Rain and dust must stay out of the ratchet brake of a hand lever hoist, and the part that shuts it in also carries the ring on which the lever swings. Measured from the outer face of the 178 mm wide side plate and from the shaft's axis, it houses an 81 mm ratchet wheel, two pawls on posts that stand 53 mm from the axis and end 19.8 mm out, and the end of a 17.8 mm hook pin, 3 mm out at (-33, 69); the lever's shell sweeps past 26.3 mm out. The ring's neck is 68.9 mm across and pushes sideways with up to 5.4 kN (189 N m at proof load over 35 mm), M10 stay bolts stand at (±75, 43) and (0, -65), the brake is opened once a year with hand tools, and 6,000 are made annually.

A cover that is both housing and lever bearing has to be stiff and closed all round, so I draw it in one piece from 2.5 mm DC01, a steel that stretches into such a shape without tearing.

The bulge is 23.5 mm deep inside. That leaves 3.7 mm over the pawl posts, and puts the outer face at 26 mm, 0.3 mm short of the lever's shell. A lobe of the bulge runs up over the end of the hook pin. The crown is rounded to 6 mm inside, so that the sheet flows round the punch. The foot's 2.5 mm outside is only one sheet thickness, too sharp to draw over, so the foot is first drawn over a radius of 10 mm, four thicknesses, and a second stroke strikes it down to 2.5 mm.

The ring sits in a 69 mm hole in the flat front. At 5.4 kN the edge of this hole bears 5,400/(69 × 2.5) = 31 MPa, which plain sheet takes easily. The flat rim follows the side plate's outline and has three 10.5 mm holes for the stay bolts, so three nuts free the cover for the yearly inspection, once the handwheel, the lever and the change gear that it drives are off the shaft: this gear is 74 mm across and can't pass the ring's 66 mm bore.

The model, in CadQuery:

```python
"""Brake cover."""

import cadquery as cq

COVER_T = 2.5
PLATE = [(89, 55.5, 12), (-37.5, 101.5, 28), (-89, 46, 14), (-89, -23, 42), (0, -84.5, 28), (89, -23, 42)]
STAYS = [(-75, 43), (75, 43), (0, -65)]
STAY_HOLE = 10.5
BRAKE_BULGE, BRAKE_DEPTH = [(79, 20, 34), (-38, 83, 13), (-79, 8, 34), (-79, -31, 34), (0, -52, 60), (79, -31, 34)], 23.5
BRAKE_CROWN = 6
FOOT_R = 5
RING_NECK = 69


def outline(corners):
    """A closed wire from corners (x, y, radius)."""
    points = [cq.Vector(x, y, 0) for x, y, _ in corners]
    face = cq.Face.makeFromWires(cq.Wire.makePolygon(points, close=True))
    for x, y, r in corners:
        corner = cq.selectors.NearestToPointSelector((x, y, 0)).filter(face.Vertices())
        face = face.fillet2D(r, corner)
    return face.outerWire()


def cover_form(bulge, depth, crown, skin):
    """All that lies under a cover's inner face (skin 0) or its outer face (skin COVER_T)."""
    if skin:
        bulge = bulge.offset2D(skin)[0]
    foot = cq.selectors.BoxSelector((-120, -120, skin - 1), (120, 120, skin + 1))
    return (
        cq.Workplane("XY", origin=(0, 0, -20))
        .box(300, 300, 20 + skin, centered=(True, True, False))
        .union(cq.Workplane("XY").add(bulge).toPending().extrude(depth + skin))
        .faces(">Z")
        .edges()
        .fillet(crown + skin)
        .edges(foot)
        .fillet(FOOT_R - skin)
    )


def brake_cover_form(skin):
    return cover_form(outline(BRAKE_BULGE), BRAKE_DEPTH, BRAKE_CROWN, skin)


shell = (
    cq.Workplane("XY")
    .add(outline(PLATE))
    .toPending()
    .extrude(100, both=True)
    .intersect(brake_cover_form(COVER_T))
    .cut(brake_cover_form(0))
)

stay_holes = cq.Workplane("XY").pushPoints(STAYS).circle(STAY_HOLE / 2).extrude(100, both=True)
ring_hole = cq.Workplane("XY").circle(RING_NECK / 2).extrude(100, both=True)

result = shell.cut(stay_holes).cut(ring_hole)
```
